We have a small air cylinder that rocks a few degrees as it works, and its tail needs an anchor on the deck. Datum: the tail's pivot, 29 mm above a 2 mm stainless deck.

The tail is 16 mm wide and rounded to an 11 mm radius, with a 10 mm bore for a 9.9 mm pin. Towards the rod the cylinder's end cap, 38 across, begins 14 mm from the pivot. The cylinder slopes up at 14 to 17 degrees. It pushes back on the anchor with 483 N and pulls with 415 N, thousands of times a day. The deck stays flat for 19 mm to the outboard side; there is room behind, and you may put holes in the deck where you like. Wash water reaches it. We'll need 600 a year.

Two cheeks and a floor in one piece of 2 mm 304 are enough: the push gives 483 / (2 x 10 x 2) = 12 MPa in the pin holes. The blank is laser-cut and formed to a U, with an inside radius of one thickness.

The U is 16.6 mm wide inside, 0.3 mm a side for the tail. Outside it is 20.6, well within the flat. The cheeks have 10.2 mm holes at 29 mm and are rounded to 11 mm there, which clears the end cap by 3.

The floor runs from 12 mm ahead of the pivot to 28 behind it, because the push tips the bracket backwards. Two 5.5 mm holes, 3 ahead and 18 behind, take M5 screws. The push also slopes down, by 14 degrees or more, so its line passes at most 29 x cos 14 - 28 x sin 14 = 21.4 mm from the rear edge. With that edge as fulcrum the front screw is 31 mm away, so it holds about 483 x 21.4 / 31 = 333 N. The pull loads the screws more: it tips the bracket over its front edge, at up to 29 x cos 17 + 12 x sin 17 = 31.2 mm, and the rear screw, 30 mm from that edge, holds about 415 x 31.2 / 30 = 430 N. Screw heads fit between the bends and stay below the tail.

CAD program (FreeCAD, mm):

```python
"""Pivot bracket. The origin is on the deck, right under the pivot; x points away from the rod, z up."""

import math

import FreeCAD as App
import Part
from FreeCAD import Vector

CLEAR = {3: 3.4, 4: 4.5, 5: 5.5, 6: 6.6, 8: 9}
SHEET = 2
BEND_R = 2
PIVOT_H = 29
TAIL_W = 16
PIVOT_D = 10
BRACKET_L, BRACKET_W, BRACKET_EYE, BRACKET_HOLES = (-12, 28), TAIL_W + 2 * SHEET + 0.6, 11, (-3, 18)


def eye_tangent(x, z, side):
    """Where the line from (x, z) touches the eye; side 1 is the right flank, -1 the left."""
    dx, dz = x, z - PIVOT_H
    angle = math.atan2(dz, dx) + side * math.acos(BRACKET_EYE / math.hypot(dx, dz))
    return BRACKET_EYE * math.cos(angle), PIVOT_H + BRACKET_EYE * math.sin(angle)


def bend_edges(shape, z):
    """The edges along x at height z."""
    return [e for e in shape.Edges if e.BoundBox.ZMax < z + 0.01 and e.BoundBox.YLength < 0.01]


y, knee = BRACKET_W / 2, BEND_R + 2 * SHEET
x0, x1 = BRACKET_L

# Side outline with the pivot hole, across the full width
outline = [
    Vector(px, -y, pz)
    for px, pz in (
        eye_tangent(x0, knee, -1),
        (x0, knee),
        (x0, 0),
        (x1, 0),
        (x1, knee),
        eye_tangent(x1, knee, 1),
    )
]
eye = Part.Arc(outline[-1], Vector(0, -y, PIVOT_H + BRACKET_EYE), outline[0]).toShape()
bracket = Part.Face(Part.Wire([Part.makePolygon(outline), eye])).extrude(Vector(0, BRACKET_W, 0))
bracket = bracket.makeFillet(BEND_R + SHEET, bend_edges(bracket, 0))
pivot = Part.makeCylinder((PIVOT_D + 0.2) / 2, BRACKET_W, Vector(0, -y, PIVOT_H), Vector(0, 1, 0))

# Space between the cheeks
inside = Part.makeBox(
    x1 - x0 + 2, BRACKET_W - 2 * SHEET, PIVOT_H + BRACKET_EYE, Vector(x0 - 1, SHEET - y, SHEET)
)
inside = inside.makeFillet(BEND_R, bend_edges(inside, SHEET))

# Screw holes in the base
screws = [Part.makeCylinder(CLEAR[5] / 2, 3 * SHEET, Vector(x, 0, -SHEET)) for x in BRACKET_HOLES]

result = bracket.cut(pivot).cut(inside)
for screw in screws:
    result = result.cut(screw)
Part.show(result)
```
